Four of these a year tie a satellite's square core to its corner posts, each carrying up to 400 N along the craft's axis at launch. From the craft's axis and mid-height, the core's face is 108 mm out, with M4 threads 104 mm sideways (to the right, seen from outside) at heights ±64, ±192 and ±320; the post's inner face, parallel to it, is 206 mm out, with M3 threads 199 mm sideways at 0, ±140 and ±290, a side leg facing it at 206 mm sideways, and solid ends beyond ±312, while the end plates lie at ±342. Along the slope from a point 108.75 mm out and 113 mm sideways, 5 mm past the core's corner, it also takes 3 mm rivets for a floor bracket (52 mm out at height -296, 88 mm at -314) and a stiffener (100 mm at ±48, ±144, ±240), and M4 screws for a balance weight (70 mm at -133.5 and -58.5).

The two faces are parallel, 98 mm apart and offset sideways, so a Z-shaped sheet joins them: a flange on the core, a sloping run of about 122 mm, and a lip on the post. Both bends are 52 degrees in opposite directions.

I cut it by laser from 1.5 mm 5052-H32, which folds to a 1.5 mm inside radius. Strength hardly matters: 400 N over 608 x 1.5 mm is 0.4 MPa. The thickness is there for handling and for the rivets, and the stiffener deals with the flat area.

The sheet is 668 mm high, which leaves 8 mm to each end plate. The lip is only 608 mm high, because the post's solid ends would foul a full-length one; the corners are cut away on a slant. The lip ends about 1 mm short of the post's side leg. Holes are 4.5 mm for M4, 3.4 for M3 and 3.1 for rivets. The screw holes together give 0.45 mm of play sideways, for small errors in the folded lengths. Half a degree in one bend moves the lip by 1.1 mm, which is more than that, but the thin sheet springs into place as its screws are drawn up.

CAD program (build123d, mm):

```python
"""Web.

The origin is at mid-height, in the middle of the sheet's thickness, where the core's flange and the slope would meet in a sharp corner:
113 mm sideways and 108.75 mm out from the craft's axis. X runs along the slope to the post, Y up the craft, and Z outward, square to the slope.
"""

from math import cos, radians, sin
from typing import NamedTuple
from build123d import *

X, Y, Z = Vector(1, 0, 0), Vector(0, 1, 0), Vector(0, 0, 1)
UP = (Align.CENTER, Align.CENTER, Align.MIN)
CLEAR = {2: 2.4, 3: 3.4, 4: 4.5, 5: 5.5, 6: 6.6, 10: 11, 12: 12.5}


def grid(xs, ys, z=0):
    return [Vector(x, y, z) for x in xs for y in ys]


def both(*values):
    return [s * v for v in values for s in (-1, 1)]


def lifted(points, z):
    return [Vector(p.X, p.Y, z) for p in points]


class Holes(NamedTuple):
    """Like holes: their mouths, the way in, and what is cut."""
    at: list
    along: Vector
    d: float
    depth: float
    through: bool = True
    tap: float = 0
    pitch: float = 0
    thread: float = 0
    sink: float = 0
    ream: bool = False
    point: bool = False


PLATE_T = 20
MOUNT_Z = 30  # height of the launcher's face
BODY_Z, BODY_H = MOUNT_Z + 276, 724
FLOOR, TOP = BODY_Z + PLATE_T, BODY_Z + BODY_H
CEILING = TOP - PLATE_T
INNER_H = CEILING - FLOOR
FRAME = 212
LEG_T = 6
PANEL_BOLT = 199
CORE = 108
WALL_T = 8
SEAM_Y = both(64, 192, 320)
WEB_T, WEB_R, WEB_ANGLE, WEB_ROOT, WEB_H, WEB_LIP_H, WEB_FLANGE, WEB_LIP, WEB_CUT = 1.5, 1.5, 52, 113, 668, 608, 17, 16.5, 30
WEB_L = (FRAME - LEG_T - CORE - WEB_T) / sin(radians(WEB_ANGLE))
WEB_TIP = WEB_ROOT + WEB_L * cos(radians(WEB_ANGLE))
WEB_BOLT_Y = (-290, -140, 0, 140, 290)
FOOT_RIVETS = [Vector(52, 46), Vector(88, 28)]
STIFFENER_S = 100
STIFFENER_RIVETS = both(48, 144, 240)
WEIGHT_AT = Vector(70, -96)
WEIGHT_BOLT = 37.5
SEAM_BOLTS = grid([CORE - WALL_T / 2], sorted(SEAM_Y))


def drill(groups):
    """Cuts the holes from the part being built; threads are plain, at their major diameter."""
    for h in groups:
        over = 0.3 * h.d
        with Locations([Plane(origin=p, z_dir=h.along) for p in h.at]):
            with Locations((0, 0, -over)):
                Cylinder(h.d / 2, over + h.depth + over * h.through, align=UP, mode=Mode.SUBTRACT)
                if h.tap:
                    Cylinder(h.tap / 2, over + h.thread + over * h.through, align=UP, mode=Mode.SUBTRACT)
            if h.sink:
                Cone(h.sink / 2, h.d / 2, (h.sink - h.d) / 2, align=UP, mode=Mode.SUBTRACT)
            if h.point:
                with Locations((0, 0, h.depth)):
                    Cone(h.d / 2, 0, 0.3 * h.d, align=UP, mode=Mode.SUBTRACT)


def folded(plane, middle_line, thickness, radius):
    """The section of a bent sheet."""
    with BuildSketch(plane) as section:
        with BuildLine():
            FilletPolyline(middle_line, radius=radius + thickness / 2)
        trace(line_width=thickness)
    return section.sketch


WEB_FOLD = Vector(cos(radians(WEB_ANGLE)), 0, -sin(radians(WEB_ANGLE)))
WEB_SEAM_BOLT, WEB_LIP_BOLT = WEB_ROOT - SEAM_BOLTS[0].X, PANEL_BOLT - WEB_TIP
WEB_RIVETS = [p - Y * INNER_H / 2 for p in FOOT_RIVETS] + grid([STIFFENER_S], STIFFENER_RIVETS)
WEB_WEIGHT_BOLTS = [WEIGHT_AT + Y * y for y in both(WEIGHT_BOLT)]

line = [-WEB_FOLD * WEB_FLANGE, Vector(), X * WEB_L, X * WEB_L + WEB_FOLD * WEB_LIP]
across = Y.cross(WEB_FOLD)
with BuildPart() as part:
    extrude(folded(Plane.XZ, [(p.X, p.Z) for p in line], WEB_T, WEB_R), amount=WEB_H / 2, both=True)
    with BuildSketch():  # clears the solid ends of the post
        Polygon((WEB_L - WEB_CUT, WEB_H / 2), (WEB_L - 3, WEB_LIP_H / 2), (2 * WEB_L, WEB_LIP_H / 2), (2 * WEB_L, WEB_H / 2), align=None)
        mirror(about=Plane.XZ)
    extrude(amount=2 * WEB_LIP, both=True, mode=Mode.SUBTRACT)
    drill([Holes(lifted(WEB_RIVETS, -WEB_T / 2), Z, 3.1, WEB_T), Holes(lifted(WEB_WEIGHT_BOLTS, -WEB_T / 2), Z, CLEAR[4], WEB_T),
           Holes([Y * y - WEB_FOLD * WEB_SEAM_BOLT - across * WEB_T / 2 for y in SEAM_Y], across, CLEAR[4], WEB_T),
           Holes([Vector(WEB_L, y) + WEB_FOLD * WEB_LIP_BOLT - across * WEB_T / 2 for y in WEB_BOLT_Y], across, CLEAR[3], WEB_T)])

result = part.part
```
